In the foot of an electric cylinder, a pair of 32 mm ball bearings carries the screw's thrust, and this piece keeps their outer rings in the block. Heights count from the upper face of those rings, whose bare land runs from 26 to 32 mm in diameter: the block's M36 × 1 thread runs from 1.5 to 9 mm up and ends there, and the piece may not stand above it. The inner rings, level with the datum, and a 16 mm screw turn inside it. A round elastic buffer, 25.8 mm across with an 18 mm bore, must stand on it centred, with its foot 7 mm up. A pull on the leg loads the piece upward with 4.5 kN. It works in grease, and 240 are needed yearly.

Three things meet in 9 mm of height: a clamp, a clearance for turning parts, and a seat for the buffer. I turn the nut from C45 on the bar and blacken it.

The underside is relieved 1 mm deep inside 26 mm diameter, so it presses only on the outer ring and never touches the inner one. The 18 mm hole gives the screw 1 mm all round. On top, a recess 26 mm wide and 2 mm deep centres the buffer at the height asked.

The fine thread uses the full height, flush with the block. About 6.8 mm of it engages, so 4,500 / (π × 35 × 6.8) gives roughly 6 MPa of shear on the thread's cylinder.

No hexagon fits in a flush nut. Two holes of 3 mm, 4 mm deep on a 31 mm circle, take a pin spanner.

CAD program (FreeCAD, mm):

```python
"""Ring nut."""

import FreeCAD as App
import Part
from FreeCAD import Vector

SEAL_D = 26
SLEEVE_D = 18
RING_THREAD = 36
RING_T = 9
RING_HOLES, RING_HOLE_D, RING_HOLE_DEPTH, BUFFER_SEAT = 31, 3, 4, 2
CHAMFER = 0.7


def half_section(section):
    """The face of a turned piece, to be revolved about z, from its corners (diameter, z)."""
    points = [Vector(d / 2, 0, z) for d, z in section]
    return Part.Face(Part.makePolygon(points + points[:1]))


RING_SECTION = [
    (SEAL_D, 0),
    (RING_THREAD - 2 * CHAMFER, 0),
    (RING_THREAD, CHAMFER),
    (RING_THREAD, RING_T - CHAMFER),
    (RING_THREAD - 2 * CHAMFER, RING_T),
    (SEAL_D, RING_T),
    (SEAL_D, RING_T - BUFFER_SEAT),
    (SLEEVE_D, RING_T - BUFFER_SEAT),
    (SLEEVE_D, 1),
    (SEAL_D, 1),
]

nut = half_section(RING_SECTION).revolve(Vector(0, 0, 0), Vector(0, 0, 1), 360)
for x in (RING_HOLES / 2, -RING_HOLES / 2):  # for a pin spanner
    nut = nut.cut(Part.makeCylinder(RING_HOLE_D / 2, RING_HOLE_DEPTH, Vector(x, 0, RING_T - RING_HOLE_DEPTH)))

result = nut
Part.show(result)
```
